The right wing of a mapping aeroplane needs its roll control surface, 3,000 a year. It fills a gap in the trailing edge from 420 to 697 mm out from the aircraft's centre and turns ±20° about a line 146 mm behind the leading edge and 4.5 mm under the upper skin. The wing's chord is 200 mm at the inner end and 188 at the outer, and at the hinge line it is about 17 mm thick at the inner end and 14 at the outer. Two pinned hinges with 3 mm shanks, 14 mm long, sit at 486 and 624 and slope 10° down toward the rear, as the upper skin does there. A control horn with a 15 x 8 mm foot is fixed under the surface at 517, 15 mm behind the hinge line; its 2 x 6 mm tongue passes up to a plate of the same size on top. At 100 km/h and full throw the air asks for 0.06 N m.

With only 0.06 N m to carry, the surface can be plain foam. I leave it solid: it is 54 mm wide at the inner end, 42 at the outer, and tapers to a 3 mm trailing edge, so coring would save little. EPO is steam-chest moulded to the wing's own section, which keeps the surface flush at rest.

The front is a vee with a narrow flat 0.4 mm behind the hinge line. Its flanks lean back 21°, one degree more than the throw, so neither edge runs into the wing. Each end stands 1.2 mm clear.

The hinge holes, 3.1 mm across and about 14 deep, are drilled after moulding. A shallow line in the skin over each shows where the hinge lies. Seats above and below take the horn's foot and its plate, with a slot between them for the tongue, so the horn clamps the foam from both faces and does not rely on glue to one skin.

The model, in FreeCAD:

```python
"""Right aileron."""

import math
import FreeCAD as App
import Part
from FreeCAD import Vector

TRAILING_EDGE = 3  # the thinnest foam that fills
CAMBER = 0.29  # of the thickness
WING_JOINT = 102.5
RIB_W = 13.3
JOINT_GAP = 0.1
WING_ROOT, WING_END = (WING_JOINT + RIB_W, 0, 214, 30), (748, 0, 186, 25)
AILERON_X, AILERON_Y, AILERON_HINGES, AILERON_HORN, AILERON_THROW = (420, 697), 146, (486, 624), 517, 20
HINGE_D, HINGE_L, HINGE_GAP, HINGE_SINK, END_GAP = 3, 14, 0.4, 4.5, 1.2
HINGE_MARK = (1.2, 0.6)  # a line in the skin over each aileron hinge: wide, deep
HORN_T, HORN_AT, HORN_PLATE, HORN_TONGUE, HORN_WEDGE, HORN_GRIP = 2, 15, (15, 8, 1.4), 6, 6, 8
AILERON_LINK = (-3.3, -4.6)
AILERON_SLOPE = -10

X, Y, Z = Vector(1, 0, 0), Vector(0, 1, 0), Vector(0, 0, 1)


def lean(angle):
    return math.tan(math.radians(angle))


def between(a, b, at):
    """The row that lies between rows a and b where their first number is at."""
    share = (at - a[0]) / (b[0] - a[0])
    return tuple(p + (q - p) * share for p, q in zip(a, b))


def polygon(points):
    return Part.Wire([Part.makeLine(a, b) for a, b in zip(points, points[1:] + points[:1])])


def grown(outline, by):
    """A polygon with each side moved outward."""
    turn = math.copysign(1, sum(a[0] * b[1] - b[0] * a[1] for a, b in zip(outline, outline[1:] + outline[:1])))
    sides = [Vector(b[1] - a[1], a[0] - b[0], 0).normalize() * turn for a, b in zip(outline, outline[1:] + outline[:1])]
    moved = [Vector(p[0], p[1], 0) + (m + n) * (by / (1 + m.dot(n))) for p, m, n in zip(outline, sides[-1:] + sides, sides)]
    return [(p.x, p.y) for p in moved]


def prism(outline, axis, narrow, wide, draft):
    """An outline of the other two coordinates, true at narrow and opening with draft toward wide."""
    put = {"x": lambda p, t: Vector(t, *p), "z": lambda p, t: Vector(*p, t)}[axis]
    more = abs(wide - narrow) * lean(draft)
    ends = [polygon([put(p, t) for p in grown(outline, by)]) for t, by in ((narrow, 0), (wide, more))]
    return Part.makeLoft(ends, True, True)


def oblong(a0, a1, b0, b1):
    return [(a0, b0), (a1, b0), (a1, b1), (a0, b1)]


def moved(shape, place):
    return shape.transformed(place.toMatrix())


def drilled(d, start, end):
    """A blind hole with the drill's point."""
    way = end - start
    return Part.makeCylinder(d / 2, way.Length, start, way).fuse(Part.makeCone(d / 2, 0, d / 2 / lean(59), end, way))


def foil_point(u, chord, thick, camber, side):
    """Distance from the nose and height of a NACA four-digit section's upper (1) or lower (-1) skin; u is the root of the chord's share."""
    s = u * u
    half = 5 * (thick - 0.35 * TRAILING_EDGE) * (0.2969 * u - 0.126 * s - 0.3516 * s ** 2 + 0.2843 * s ** 3 - 0.1036 * s ** 4)
    middle = camber * thick * (1 - ((s - 0.4) / (0.4 if s < 0.4 else 0.6)) ** 2)
    nose_draft = 0.08 * thick * (u - s)
    return Vector(chord * s + nose_draft, middle + side * (half + s * TRAILING_EDGE / 2), 0)


def panel_section(row, camber):
    """The section's outline."""
    x, front, rear, thick = row
    skins, tails = [], []
    for side in (1, -1):
        points = [Vector(x, front, 0)]
        for k in range(1, 15):
            p = foil_point(k / 14, rear - front, thick, camber, side)
            points.append(Vector(x, front + p.x, p.y))
        curve = Part.BSplineCurve()
        curve.interpolate(Points=points, Parameters=[float(k) for k in range(15)])
        skins.append(curve.toShape())
        tails.append(points[-1])
    return Part.Wire([skins[0], Part.makeLine(*tails), skins[1]])


def skin(row, camber, y, side):
    """Height of a panel's upper or lower skin."""
    return foil_point(math.sqrt((y - row[1]) / (row[2] - row[1])), row[2] - row[1], row[3], camber, side).y


def wing_row(x):
    return between(WING_ROOT, WING_END, x)


def wing_panel():
    return Part.makeLoft([panel_section(row, CAMBER) for row in (wing_row(WING_JOINT + JOINT_GAP), WING_END)], True, True)


def at(origin, x, z):
    return App.Placement(origin, App.Rotation(x, z.cross(x), z, "ZXY"))


def aileron_hinge(x):
    ends = [(end, AILERON_Y, skin(wing_row(end), CAMBER, AILERON_Y, 1) - HINGE_SINK) for end in AILERON_X]
    return Vector(*between(*ends, x))


def horn_pockets(frame, middle, slope):
    """Seats for the horn's foot and its backing plate, and the slot between them."""
    horn = frame * App.Placement(Vector(0, HORN_AT, middle), App.Rotation(X, slope) * App.Rotation(Z, 90))
    long, wide, _ = HORN_PLATE
    seats = [moved(prism(oblong(-front, long / 2 + 0.2, -wide / 2 - 0.1, wide / 2 + 0.1), "z", 0, side * 5, draft=12), horn * horn_seat(side))
             for side, front in ((1, long / 2 + 0.2), (-1, HORN_AT + 2))]
    slot = prism(oblong(-HORN_T / 2, HORN_T / 2, HORN_AT - HORN_TONGUE / 2 - 0.6, HORN_AT + HORN_TONGUE / 2 + 0.6), "z", middle + 6, middle - 7, draft=0.5)
    return [*seats, moved(slot, frame)]


def horn_seat(side):
    return App.Placement(Vector(0, 0, side * HORN_GRIP / 2), App.Rotation(Y, side * HORN_WEDGE))


# In the frame, X is the hinge line, Y points aft and the horn stands toward -Z.
AILERON_AXIS = aileron_hinge(AILERON_X[1]) - aileron_hinge(AILERON_X[0])
AILERON_FRAME = at(aileron_hinge(AILERON_HORN), AILERON_AXIS, AILERON_AXIS.cross(Y))
AILERON_HINGE_PLACES = [AILERON_FRAME * App.Placement(Vector(x - AILERON_HORN, 0, 0), App.Rotation(X, AILERON_SLOPE) * App.Rotation(Z, 90))
                        for x in AILERON_HINGES]


def hinge_holes():
    hole = drilled(HINGE_D + 0.1, Vector(-2, 0, 0), Vector(HINGE_L + 0.5, 0, 0))
    return [moved(hole, place) for place in AILERON_HINGE_PLACES]


def hinge_marks():
    wide, deep = HINGE_MARK
    mark = prism(oblong(-HINGE_L, HINGE_L, -wide / 2, wide / 2), "z", HINGE_SINK - deep, HINGE_SINK + 2, draft=15)
    return [moved(mark, place) for place in AILERON_HINGE_PLACES]


def vee_nose(y, throw):
    """Side view of a control surface whose vee is even above and below the hinge line."""
    front, back = y + HINGE_GAP, 12 * lean(throw + 1)
    return [(front, 1.6), (front + back, 13.6), (y + 80, 13.6), (y + 80, -13.6), (front + back, -13.6), (front, -1.6)]


def aileron_blank():
    x0, x1 = (x - AILERON_HORN for x in AILERON_X)
    return moved(prism(vee_nose(0, AILERON_THROW), "x", x0 + END_GAP, x1 - END_GAP, draft=0), AILERON_FRAME)


def make_left_aileron():
    aileron = wing_panel().common(aileron_blank())
    for hollow in (*hinge_marks(), *horn_pockets(AILERON_FRAME, *AILERON_LINK), *hinge_holes()):
        aileron = aileron.cut(hollow)
    return aileron


def make_right_aileron():
    return make_left_aileron().mirror(Vector(0, 0, 0), X)


result = make_right_aileron()
Part.show(result)
```
